The oil tank of a hydraulic press needs a connection for its drain cock, one on each of 20 machines a year. The tank's wall is 4 mm mild steel with a 22 mm hole, whose centre is 35 mm above the tank's underside. The wall bends into the floor with an outside radius of 10 mm. The cock has a G1/2 thread 12 mm long and a hexagon 27 across flats, which seats on the connection's outer face. The oil stands up to half a metre deep, without pressure, and the joint must stay tight for the tank's life.

A 4 mm wall is too thin for a G1/2 thread, so the thread goes into a ring welded to the outside of the tank. S235 welds well to the wall.

The ring is 40 in diameter and 16 long. The cock's 12 mm of thread fits in with 4 mm to spare, and the outer face is wide enough for its hexagon. A G thread is parallel and doesn't seal by itself, so a copper sealing ring, 21 x 26 x 1.5, goes between the hexagon and this face; 10.5 mm of thread still engages. A ring over 50 mm would run into the tank's bend: at 40 mm its lower edge is 15 mm above the underside, which leaves 5 mm of flat wall for the weld. Drilling, threading and parting off from bright bar makes the whole part on the lathe.

The part in CadQuery (millimetres):

```python
"""Drain boss."""

import cadquery as cq

G12 = 20.96


def ring(bore, outside, width):
    return cq.Workplane("XY").circle(outside / 2).circle(bore / 2).extrude(width)


result = ring(G12, 40, 16)
```
